- Front end of a servo motor for a robot's main axes: it mounts the motor, holds the front bearing and closes the shaft exit.
- Datum: the mounting face. The shaft points forward.
- Robot side: bore 114.3 mm, 7 mm deep, with an O-ring 109 x 2.5 at its bottom, which the motor presses to 2 mm; four M12 threads on a 200 mm circle, at the corners of a square. On two axes the shaft carries a reducer's input gear, so the motor must be centred within hundredths.
- Motor side: an eight-sided aluminium case, 174 mm across flats, starts 20 mm behind the face. One of its flats faces each M12 thread. Its bore is 158 mm, with four M6 threads on a 170 mm circle, each 22.5° clockwise from an M12 thread as seen from the robot.
- Bearing: 40 x 80 x 18, pressed sideways with up to 4.5 kN; it also fixes the shaft lengthwise. Seal: 40 x 55 x 7, against the gearbox's grease.
- 38 N m, 95 at peak; it gets warm.
- 1,800 a year.

Everything here centres on the shaft: robot, case, bearing and seal. I mill the flange from 6061-T6 plate in two set-ups, one for each side, and paint it.

- The plate is 20 mm thick and 174 mm square, with its corners cut by 12 mm. The M12 screws sit in those corners, outside the eight-sided case.
- A pilot stands 5 mm forward, with 0.02 mm of play in the robot's bore. A spigot reaches 3.8 mm back into the case.
- The bearing goes in from behind and the seal from the front, with a thin web between them.
- Warm aluminium loosens its hold on a steel ring. Three M4 screws with large washers therefore clamp the bearing's outer ring, which also fixes the shaft lengthwise. The bearing may be up to 0.12 mm narrower than its 18 mm, and in a seat 18 mm deep the washers could stop on the spigot and leave the ring loose. The seat is therefore 17.8 mm deep, within 0.05, so that the ring always stands proud, by 0.03 to 0.25 mm.
- The four M6 screws to the case are sunk 8 mm, so the mounting face stays flat.

The model, in CadQuery:

```python
"""Main motor flange."""

import cadquery as cq

EDGE = 0.5  # lead-in chamfer
SNUG = 0.02  # pilots that line a shaft up with a reducer are gauged, H6 on h5: the J2 and J3 input gears run within 0.04 of their reducers' axes
PITCH = {4: 0.7}
TAP_DRILL = {4: 3.3}
CLEAR = {6: 6.6, 12: 13.5}
SPOT = {6: 11}
BEARINGS = {"6208": (40, 80, 18)}
SIDE = 174
PILOT = 114.3
CIRCLE = 200
SCREW = 12
STATOR = 158
SEAL = (40, 55, 7)
TIE = 6
CORNER = 170
MOTOR_PLATE = 20
MOTOR_PILOT = 5
MOTOR_SPIGOT = 4
BEARING_PROUD = 0.2  # the flange's spigot ends so much short of the bearing's back: the seat is 17.8 deep, within 0.05, and the washers always press on the ring
TIE_SINK = 8

bore, outer, width = BEARINGS["6208"]
back = -MOTOR_PLATE - MOTOR_SPIGOT

# Plate, with holes for the motor bolts and counterbored ties
plate = (
    cq.Workplane("XY")
    .rect(SIDE, SIDE)
    .extrude(-MOTOR_PLATE)
    .edges("|Z")
    .chamfer(round(SIDE / 14))
    .faces(">Z")
    .workplane(origin=(0, 0, 0))
    .polarArray(CIRCLE / 2, 45, 360, 4)
    .hole(CLEAR[SCREW])
    .faces(">Z")
    .workplane(origin=(0, 0, 0))
    .polarArray(CORNER / 2, 22.5, 360, 4)
    .cboreHole(CLEAR[TIE], SPOT[TIE], TIE_SINK)
)

# Stator spigot and pilot
spigot_r = (STATOR - SNUG) / 2
pilot_r = (PILOT - SNUG) / 2
spigot_end = back + BEARING_PROUD
spigots = (
    cq.Workplane("XZ")
    .polyline([
        (0, spigot_end),
        (spigot_r - EDGE, spigot_end),
        (spigot_r, spigot_end + EDGE),
        (spigot_r, -10),
        (pilot_r, -10),
        (pilot_r, MOTOR_PILOT - EDGE),
        (pilot_r - EDGE, MOTOR_PILOT),
        (0, MOTOR_PILOT),
    ])
    .close()
    .revolve(360, (0, 0), (0, 1))
)

# Front bearing, the relief that keeps the shoulder off its inner ring, and seal
seat_r = outer / 2
relief_r = (outer - round((outer - bore) / 4)) / 2
neck_r = (SEAL[0] + 4) / 2
seal_r = SEAL[1] / 2
seats = (
    cq.Workplane("XZ")
    .polyline([
        (0, back),
        (seat_r + EDGE, back),
        (seat_r, back + EDGE),
        (seat_r, back + width),
        (relief_r, back + width),
        (relief_r, back + width + 1),
        (neck_r, back + width + 1),
        (neck_r, MOTOR_PILOT - SEAL[2]),
        (seal_r, MOTOR_PILOT - SEAL[2]),
        (seal_r, MOTOR_PILOT - EDGE),
        (seal_r + EDGE, MOTOR_PILOT),
        (0, MOTOR_PILOT),
    ])
    .close()
    .revolve(360, (0, 0), (0, 1))
)

# Blind threads for the bearing screws; the drill goes three pitches further
bearing_screws = cq.Workplane("XY", origin=(0, 0, back)).polarArray((outer + 8) / 2, 0, 360, 3)
threads = bearing_screws.circle(4 / 2).extrude(11)
drills = (
    cq.Workplane("XY", origin=(0, 0, back))
    .polarArray((outer + 8) / 2, 0, 360, 3)
    .circle(TAP_DRILL[4] / 2)
    .extrude(11 + 3 * PITCH[4])
)

result = plate.union(spigots).cut(seats).cut(threads).cut(drills)
```
